Customers may add a thermal camera of up to 1 kg to a patrol robot's tilting camera head, and this part gives it a seat. It bridges two upright arms that tilt together. From the tilt axis and the middle of the head, the arms' outer faces lie at ±112 mm, their tops are 96 mm up and 116 mm long fore and aft, and each has two M4 threads 89 mm up, at ±50 mm. The fixed housing between them reaches 72 mm fore and aft of the axis, and the head tilts from 45 degrees down to 90 up. Camera pods begin at ±120 mm and, with their sunshields, end 76 mm above the axis. Thermal cameras come with M6 screws in pairs 90 mm apart fore and aft, with 50 mm between pairs. Outdoors, 60 a year.

This is a shallow tray turned upside down: 2 mm 5052, laser cut, folded on four sides and powder coated. It measures 228.6 x 126 mm, with its top 101 mm above the tilt axis, 3 mm clear of the arms.

The side flanges lie against the arms' outer faces and are 20 mm deep, to reach the four M4 screws. Their faces stand at ±114.3 mm, so 5.7 mm remains to the pods for the button heads. The screws go in over the pods, 13 mm above the sunshields. The front and rear lips stiffen the span. They are 13 mm deep and end 88 mm from the axis. With the head tilted fully up, the tray lies behind the housing, and the lips still clear its 72 mm by 16 mm.

The side flanges stand 224.6 mm apart inside, measured bare. At 224 mm, just the width across the arms, 0.08 mm of powder on each would leave 223.84 mm, too tight to slip on. At 224.6 mm the powder leaves 224.44 mm, which is 0.44 mm of play; the M4 screws then draw the flanges in.

Six 6.6 mm holes, at 0 and ±50 mm across and ±45 mm fore and aft, take one, two or three pairs of the cameras' screws. The corners stay open, so nothing needs welding and water runs out.

CAD program (FreeCAD, mm):

```python
"""Top bracket."""

import FreeCAD as App
import Part
from FreeCAD import Vector

SKIN = 2
TILT_ARM_X = 102
TILT_ARM_T = 10
BRIDGE_PLAY = 0.3  # on each side, so that the powder-coated tray slips over the arms
BRIDGE_Y, BRIDGE_TOP, BRIDGE_SCREW, BRIDGE_HOLES = 63, 101, (50, 89), [(x, y) for x in (-50, 0, 50) for y in (-45, 45)]


def block(x, y, bottom, top, radius):
    """A box from -x to x and -y to y, with its two top edges along Y rounded."""
    box = Part.makeBox(2 * x, 2 * y, top - bottom, Vector(-x, -y, bottom))
    edges = [e for e in box.Edges if e.CenterOfMass.z > top - 0.01 and abs(e.CenterOfMass.x) > x - 0.01]
    return box.makeFillet(radius, edges)


def folded(x, y, bottom, t=SKIN):
    """A sheet along Y with a flange down each side; every inside bend radius is one thickness."""
    return block(x, y, bottom, BRIDGE_TOP, 2 * t).cut(block(x - t, y, bottom, BRIDGE_TOP - t, t))


x, corner = TILT_ARM_X + TILT_ARM_T + BRIDGE_PLAY + SKIN, 2 * SKIN + 0.5
sides = folded(x, BRIDGE_Y - corner, BRIDGE_TOP - 20)
ends = folded(BRIDGE_Y, x - corner, BRIDGE_TOP - 13).rotated(Vector(0, 0, 0), Vector(0, 0, 1), 90)
part = sides.fuse(ends).removeSplitter()

screw_y, screw_z = BRIDGE_SCREW
holes = [Part.makeCylinder(4.5 / 2, 2 * x, Vector(-x, y, screw_z), Vector(1, 0, 0)) for y in (-screw_y, screw_y)]
holes += [Part.makeCylinder(6.6 / 2, SKIN, Vector(hole_x, hole_y, BRIDGE_TOP - SKIN)) for hole_x, hole_y in BRIDGE_HOLES]

result = part.cut(holes)
Part.show(result)
```
